Job: carry the two folding blades of a drone's rotor on its motor. Datum is the motor's top face, on the shaft's axis.

The shaft has a 16 mm pilot, 4 mm high, and four M5 threads on a 34 mm circle at 45°. A flat cap, 6 mm thick, closes the rotor from above; the same four screws clamp it.

The blades pivot at x ±45 on M8 bolts that come down through the cap, each in a bush of 15 mm. A blade root is 12 thick and 36 wide, rounded about its pivot, with a 1 mm washer above and below. Under the lower washer lies a wave spring, 28 across, 1.7 high when free and about 1 when working.

Each blade pulls outward with 4.4 kN, lifts 240 N and tips its root against yoke and cap with 40 N m. It must swing 90° either way for packing, then stop. Outdoor use, 720 a year.

The part is a base under the blade roots with a block between them that sets the cap's height. One piece, milled from 7075 flat bar, keeps both faces parallel.

The block stands 14.25 mm above the base: 12 for the root, 2 for the washers and 0.25 of play, so the cap can be clamped hard without gripping the blades. A recess of 28.4 by 0.8 mm at each pivot takes the spring, which then works at 1.05 mm.

The base is 42 mm wide and 9 mm thick, with the M8 threads in it. If it alone took a blade's pull, its section at the thread, about 290 mm², would bear 15 MPa in tension. The pull also runs 12 mm above that section's middle and bends it with 53 N m. With the blade's tipping moment that makes 93 N m at worst, or 248 MPa on a section modulus of about 375 mm³. The sum, 263 MPa, is a little over half of the 500 MPa or so at which 7075-T6 yields, and the cap takes a share of it.

The block reaches to x ±26.5, and the root's round end to 27. The blade therefore turns freely until its flank meets the block's corner, at about 91.5 degrees. A 16 mm bore centres the yoke on the pilot.

The model, in CadQuery:

```python
"""Yoke."""

import cadquery as cq

LEAD = 0.5
CLEAR = {3: 3.4, 4: 4.5, 5: 5.5, 6: 6.6, 8: 9, 10: 11}
BELL_PILOT = 16
YOKE_PCD = 34
YOKE_W = 42
YOKE_T = 9
PIVOT_R = 45
YOKE_BLOCK = 26.5
YOKE_CORNER = 4
ROOT_T = 12
WASHER_T = 1
ROOT_PLAY, WAVE_SEAT = 0.25, (28.4, 0.8)  # a blade tips 0.4 degrees, then yoke and cap bear its 40 N m; its friction spring lies sunk in the yoke
YOKE_GAP = ROOT_T + 2 * WASHER_T + ROOT_PLAY

PIVOTS = [(PIVOT_R, 0), (-PIVOT_R, 0)]

block = (
    cq.Workplane("XY", origin=(0, 0, YOKE_T))
    .rect(2 * YOKE_BLOCK, YOKE_W)
    .extrude(YOKE_GAP)
    .edges("|Z")
    .fillet(YOKE_CORNER)  # its corners stop the blades
)

yoke = (
    cq.Workplane("XY")
    .slot2D(2 * PIVOT_R + YOKE_W, YOKE_W)
    .extrude(YOKE_T)
    .union(block)
    .faces(">Z")
    .workplane(origin=(0, 0, 0))
    .hole(BELL_PILOT)
    .faces("<Z")
    .edges(cq.selectors.RadiusNthSelector(0))
    .chamfer(LEAD)
    .faces(">Z")
    .workplane(origin=(0, 0, 0))
    .polarArray(YOKE_PCD / 2, 45, 360, 4)
    .hole(CLEAR[5])
    .copyWorkplane(cq.Workplane("XY", origin=(0, 0, YOKE_T)))
    .pushPoints(PIVOTS)
    .cboreHole(8, *WAVE_SEAT)
)

result = yoke
```
